Two shells, joined on the plane of the channels, form a twelve-channel pipette's head. This is the front one. Positions are (off centre, above the lower face), in mm.

- Cylinders: pitch 9; shank 3.9, collar 7.2 resting at height 1.6, body 5.3 steadied near 12. Springs push up at 22.6, to 7.7 N each; 1.13 pistons pass above.
- Guide shafts: 2.98, at ±18, heights 21.3 to 71.3, gripped. On them a pushbar, 105 wide and reaching 4 forward, sweeps 28.6 to 52.4; its 4.6 bush on one shaft reaches up to 67.4, its pushrod's point down to 26.6.
- Neck: 14.5, standing at 59.1; 6.2 pushrod below. A spring inside the neck, 8.4 outside and 7.0 inside, stands at 59.1 too, with up to 8.3 N.
- Rear shell: 2 mm dowels (±45, 24.6); a fork that holds the neck, 5.8 to 8.1 off centre, heights 65.6 to 67.6, reaching 4 forward; 1.6 mm screws from the front (±16, 76.2), (±57.5, 73), from behind (±27, 25.2).
- Ejector bar: inside 110.8 × 18.2, round the lowest 11.6.
- Ejector spine: 21.4 wide, slides 10.8 down outside. Hooks 6 high from 42.6, stems 2.4 to 3.9 off centre, lips to 5.5, grip a wall 8.7 to 10.7 forward. Its spring stands 13.3 forward at 27.6.
- Under 127.8 wide; ethanol, 121 °C steam; 5,000 yearly.

Twelve springs at full yield push up with 12 × 7.7 = 92 N, shared with the rear shell. Three levels hold the channels: a floor under the collars, a board with 5.6 mm holes that keeps the cylinders upright, and a shelf above the springs. The springs force floor and shelf apart, so partitions between the channels tie them together every 9 mm.

I mould the shell in PP with 1.6 mm walls. Ribs, bosses and half-round seats all draw from the parting plane. The shaft seats are 2.9 mm across, 0.08 mm tight, so closing the shells grips the shafts.

The head is 121 mm wide, inside the 127.8 mm limit. Its foot is 110.4 mm wide, which leaves 0.2 mm to the ejector bar at each end.

Outside, two rails guide the spine with 0.2 mm a side. Keyholes 3.4 mm wide admit its hooks above their working range. The 1.8 mm slots below hold the lips behind the wall and stop the spine after 10.8 mm. A ledge carries its spring.

The part in CadQuery (millimetres):

```python
"""Front shell."""

from math import radians, tan
import cadquery as cq

DRAFT = 0.6
PLAY = 0.2  # running fits of mouldings
CRUSH = 0.08  # how tight the shells' ribs close on a shaft
SCREW_PILOT = 1.3
SCREW_CLEAR = 1.9
SCREW_WELL = 3.3
LONG_SCREW = 10
CHANNELS, PITCH = 12, 9
CHANNEL_X = [(i - (CHANNELS - 1) / 2) * PITCH for i in range(CHANNELS)]
TIP_LENGTH = 33
CONE_SEAT = 5
CYLINDER_LENGTH = 29
COLLAR_AT = 16
CONE_YIELD = 2
KEEPER_T = 1
KEEPER_STEM = 5
RAMP = 0.6
NECK_D = 14.5
NECK_FLOOR = 2
HEAD_W, HEAD_H, HEAD_DEPTH, HEAD_SAG, HEAD_ROUND, WALL, WEB = 121, 79.4, 21, 3.8, 9, 1.6, 1.3
BAR_W = 113.6
BAR_H = 13.5
BAR_WALL = 1.4
SHELL_SCREWS = [(16, 76.2, 4), (57.5, 73, 4.5)]  # x, height, seat
REAR_SCREW = (27, 25.2, 3.5)
SHELF_T, PARTITION_T, DOWEL_D, DOWEL_X = 2, 1.2, 2, 5 * PITCH
SHAFT_D = 2.98
SHAFT_LENGTH = 50
SHAFT_X = 18
SPINE_W = 21.4
SPINE_FRONT = 17.5
RAIL_W, RAIL_H = 1.9, 1.4
LEDGE_T = 2
HOOK_X, HOOK_T, HOOK_LIP, HOOK_H = 2.4, 1.5, 1.6, 6
HOOK_ENTRY = HOOK_H + 2 * PLAY
EJECT_TRAVEL = 10
STRIP_TRAVEL = EJECT_TRAVEL + 0.8  # the ejector's push button lands after 10, and takes the thumb's force
BAR_Z = 40.5
LEDGE_Z = 70
HOOK_Z = 85
NECK_Z = 101.5
CONE_Z = TIP_LENGTH - CONE_SEAT
SHELL_Z = CONE_Z + COLLAR_AT - WALL
STEP_Z = BAR_Z + BAR_H
KEEPER_Z = CONE_Z + CYLINDER_LENGTH
SHELF_Z = KEEPER_Z + KEEPER_T + KEEPER_STEM + CONE_YIELD
SHAFT_Z = SHELF_Z - WEB

deep, shelf, shaft, neck = HEAD_DEPTH / 2 - 1, SHELF_Z - SHELL_Z, SHAFT_Z - SHELL_Z, NECK_Z - SHELL_Z
step, rail, face = STEP_Z - SHELL_Z, SPINE_W / 2 + PLAY, -HEAD_DEPTH / 2


def turned(*points):
    """A round solid from its half section, as (diameter, height)."""
    return cq.Workplane("XZ").polyline([(d / 2, z) for d, z in points]).close().revolve()


def peg(d, z0, z1, taper=0):
    """A round of diameter d at z0, which narrows toward z1 by its taper."""
    return turned((0, z0), (d, z0), (d - 2 * abs(z1 - z0) * tan(radians(taper)), z1), (0, z1))


def placed(solid, plane, points):
    """Copies of a round solid, which stand on the plane at the points."""
    return cq.Workplane(plane).pushPoints(points).eachpoint(lambda loc: solid.val().moved(loc), True)


def rib(x0, x1, z0, z1):
    """A rib from the front wall to the parting plane and past it, which narrows on the way."""
    return (
        cq.Workplane("ZX", origin=((x0 + x1) / 2, -deep, (z0 + z1) / 2))
        .rect(z1 - z0, x1 - x0)
        .extrude(deep + 1, taper=DRAFT)
    )


def shell_body(inset=0):
    """Half of the head above its step, or with an inset the room in it."""
    low, high, x0, x1 = step + inset, HEAD_H - inset, BAR_W / 2 - inset, HEAD_W / 2 - inset
    return (
        cq.Workplane("XZ")
        .moveTo(-x0, low)
        .lineTo(x0, low)
        .threePointArc((x1 - 0.4, 46), (x1, high - HEAD_SAG))
        .threePointArc((0, high), (-x1, high - HEAD_SAG))
        .threePointArc((0.4 - x1, 46), (-x0, low))
        .close()
        .extrude(HEAD_DEPTH / 2 - inset, taper=1)
        .faces("<Y")
        .edges("<X or >X")
        .fillet(HEAD_ROUND - inset)
    )


def shell_foot(inset=0):
    """Half of the head's foot, on which the ejector bar slides."""
    gap = BAR_WALL + PLAY + inset
    top = step + (0 if inset else 1)
    return (
        cq.Workplane("XZ", origin=(0, 0, (inset + top) / 2))
        .rect(BAR_W - 2 * gap, top - inset)
        .extrude(HEAD_DEPTH / 2 - gap, taper=DRAFT)
        .faces("<Y")
        .edges("|Z")
        .fillet(HEAD_ROUND - gap)
    )


def spine_slots():
    """Keyholes in the front wall: the spine's hooks enter at the top, and stop at the bottom."""
    hook, x = HOOK_Z - SHELL_Z, HOOK_X + HOOK_T + PLAY
    bottom, entry, top = hook - STRIP_TRAVEL, hook + HOOK_ENTRY - PLAY, hook + HOOK_ENTRY + HOOK_H + PLAY
    return (
        cq.Workplane("XZ", origin=(0, face, 0))
        .polyline([
            (HOOK_X - 0.1, bottom), (x, bottom), (x, entry),
            (x + HOOK_LIP, entry), (x + HOOK_LIP, top), (HOOK_X - 0.1, top),
        ])
        .close()
        .extrude(-WALL - 1)
        .mirror("YZ", union=True)
    )


dowels = [(x, shelf + SHELF_T) for x in (-DOWEL_X, DOWEL_X)]

room = shell_body(WALL).union(shell_foot(WALL))
room = room.cut(rib(-HEAD_W, HEAD_W, shelf - 0.08, shelf + SHELF_T))
# a ramp leads the cone springs under the shelf
room = room.union(
    cq.Workplane("YZ")
    .polyline([(0, shelf + RAMP), (-2 * RAMP, shelf - RAMP), (0, shelf - RAMP)])
    .close()
    .extrude(CHANNELS * PITCH / 2, both=True)
)
for x in CHANNEL_X[1:]:  # partitions tie floor, support board and shelf together
    middle = x - PITCH / 2
    room = room.cut(rib(middle - PARTITION_T / 2, middle + PARTITION_T / 2, 1, shelf + 1))
room = room.cut(rib(-9, 9, neck - NECK_FLOOR, neck + 0.08)).cut(rib(-9, 9, neck + 2, neck + 3.4))
room = room.cut(placed(peg(DOWEL_D + 1.8, 0, deep, -DRAFT), "XZ", dowels))
for side in (-1, 1):
    room = room.cut(rib(side * 9 - 0.7, side * 9 + 0.7, neck - NECK_FLOOR - 0.2, HEAD_H))
    for z in (shaft + SHAFT_LENGTH - 2 * WEB, shaft + SHAFT_LENGTH):
        room = room.cut(rib(side * SHAFT_X - 3.2, side * SHAFT_X + 3.2, z, z + WEB))
for x, z, _ in [*SHELL_SCREWS, REAR_SCREW]:
    cored = x != REAR_SCREW[0]
    room = room.cut(placed(peg(5.2 if cored else 4, 0, deep, -DRAFT), "XZ", [(-x, z), (x, z)]))

shell = shell_body().union(shell_foot()).cut(room)
# Wells for the heads of the screws that enter this shell
for x, z, seat in SHELL_SCREWS:
    shell = shell.cut(placed(peg(SCREW_WELL, seat, HEAD_DEPTH / 2 + 1, -DRAFT), "XZ", [(-x, z), (x, z)]))
# seats in floor, support board and shelf
seats = turned(
    (0, -1), (4.2, -1), (4.2, 6), (5.6, 6), (5.6, shelf - 2), (1.8, shelf - 2), (1.8, shelf + 3), (0, shelf + 3)
)
shell = shell.cut(placed(seats, "XY", [(x, 0) for x in CHANNEL_X]))
shell = shell.cut(
    placed(peg(SHAFT_D - CRUSH, shaft, shaft + SHAFT_LENGTH - 1), "XY", [(-SHAFT_X, 0), (SHAFT_X, 0)])
)
shell = shell.cut(peg(NECK_D, neck, HEAD_H + 1)).cut(peg(6.8, neck - NECK_FLOOR - 1, neck))
for x, z, seat in [*SHELL_SCREWS, REAR_SCREW]:
    cored = x != REAR_SCREW[0]
    hole = peg(SCREW_CLEAR, 0, seat) if cored else peg(SCREW_PILOT, 0, LONG_SCREW - seat + 0.8)
    shell = shell.cut(placed(hole, "XZ", [(-x, z), (x, z)]))

# a blended rail on each side of the spine
rails = (
    cq.Workplane("XY", origin=(0, 0, step + 0.3))
    .moveTo(rail + 0.5, face - RAIL_H)
    .lineTo(rail, face - RAIL_H)
    .lineTo(rail, face)
    .lineTo(rail + RAIL_W, face)
    .radiusArc((rail + 0.5, face - RAIL_H), -RAIL_W)
    .close()
    .extrude(HEAD_H - step - 0.8)
    .mirror("YZ", union=True)
)
shell = shell.union(rails).cut(spine_slots())

# Ledge under the spine's spring, and holes for the rear shell's dowels
ledge = (
    cq.Workplane("XZ", origin=(0, -deep, LEDGE_Z - LEDGE_T / 2 - SHELL_Z))
    .rect(2 * (HOOK_X - PLAY), LEDGE_T)
    .extrude(SPINE_FRONT - BAR_WALL - PLAY - deep, taper=DRAFT)
)
shell = shell.union(ledge)
shell = shell.cut(placed(peg(DOWEL_D + 0.1, 0, HEAD_DEPTH / 2 - WALL, DRAFT), "XZ", dowels))

result = shell
```
